Staff reach a battery isolator and a brake release handle through an opening in the side of a vehicle's cover, 104 by 48 mm, and behind it a recess must keep fingers and cleaning cloths away from the wheel and wiring. From the opening's middle, both controls have 22 mm threaded necks at ±27 mm on the long axis and come through a 6 mm steel bracket; the isolator's lever is 40 mm long and the handle 36. The cover's inner face is 31 mm from the bracket at mid-height, leans toward it by 2° going up, and must lift off without touching the recess; pulls on the handle go into the bracket, and 30 a year are built.

This is a shallow box with two holes and almost no load. I fold it from 1.5 mm DC01, with four bends and open corners, and powder coat it. A formed or moulded cup would need a tool for 30 pieces a year.

It measures 112 by 56 mm, 4 mm beyond the opening on every side, so the edge can't be seen or caught by a finger. Inside, the lever's end at 47 mm from the middle still has 7.5 mm to the wall.

Depth is set by the leaning cover. At 28 mm the rim stays about 3 mm from it at mid-height and 2 mm at the top edge, so the cover lifts past.

Two 22.2 mm holes fit the controls' necks. Their own panel nuts clamp the well to the bracket, so it needs no screws.

CAD program (FreeCAD, mm):

```python
"""Service well. Closes the room behind the flank's opening; the nuts of isolator and brake release clamp it to its bracket."""

import math

import FreeCAD as App
import Part
from FreeCAD import Vector

SIDES = (1, -1)


def pair(x, y=0):
    return [Vector(s * x, y, 0) for s in SIDES]


BUTTON_D = 22
PANEL_PLAY = 0.2
SHEET_T = 1.5
SHEET_R = 1.5
SERVICE_WELL = (112, 56, 28)
ISOLATOR_AT, HANDLE_AT = pair(27)


def bent(x, near, far, thickness, radius):
    """Section of a bent sheet in the XZ plane: a floor on z = 0 from -x to x, with a wall up to near at -x and to far at x."""
    bend = radius + thickness
    c = x - bend

    def side(r):
        """One face of the sheet, with radius r in its bends."""
        k = r * math.sqrt(0.5)
        a, b = Vector(-c - r, 0, bend), Vector(-c, 0, bend - r)
        d, e = Vector(c, 0, bend - r), Vector(c + r, 0, bend)
        start, end = Vector(-c - r, 0, near), Vector(c + r, 0, far)
        edges = [
            Part.LineSegment(start, a).toShape(),
            Part.Arc(a, Vector(-c - k, 0, bend - k), b).toShape(),
            Part.LineSegment(b, d).toShape(),
            Part.Arc(d, Vector(c + k, 0, bend - k), e).toShape(),
            Part.LineSegment(e, end).toShape(),
        ]
        return edges, start, end

    face, face_start, face_end = side(bend)
    back, back_start, back_end = side(radius)
    near_end = Part.LineSegment(back_start, face_start).toShape()
    far_end = Part.LineSegment(face_end, back_end).toShape()
    return Part.Face(Part.Wire(face + [far_end] + back[::-1] + [near_end]))


def tray(width, depth, near, far, ends):
    """A folded tray on z = 0, with open corners: the walls at -y and +y and the two ends have their own heights."""
    x, y, bend = width / 2, depth / 2, SHEET_R + SHEET_T
    floor = Part.makeBox(width - 2 * bend, depth - 2 * bend, SHEET_T, Vector(bend - x, bend - y, 0))

    reach = x - bend - SHEET_T
    walls = bent(y, near, far, SHEET_T, SHEET_R).translated(Vector(0, -reach, 0)).extrude(Vector(0, 2 * reach, 0))
    walls = walls.rotated(Vector(0, 0, 0), Vector(0, 0, 1), 90)

    reach = y - bend - SHEET_T
    end_walls = bent(x, ends, ends, SHEET_T, SHEET_R).translated(Vector(0, -reach, 0)).extrude(Vector(0, 2 * reach, 0))

    return floor.fuse([walls, end_walls]).removeSplitter()


wide, tall, deep = SERVICE_WELL
well = tray(wide, tall, deep, deep, deep)
for at in (ISOLATOR_AT, HANDLE_AT):
    well = well.cut(Part.makeCylinder((BUTTON_D + PANEL_PLAY) / 2, deep, at))

result = well
Part.show(result)
```
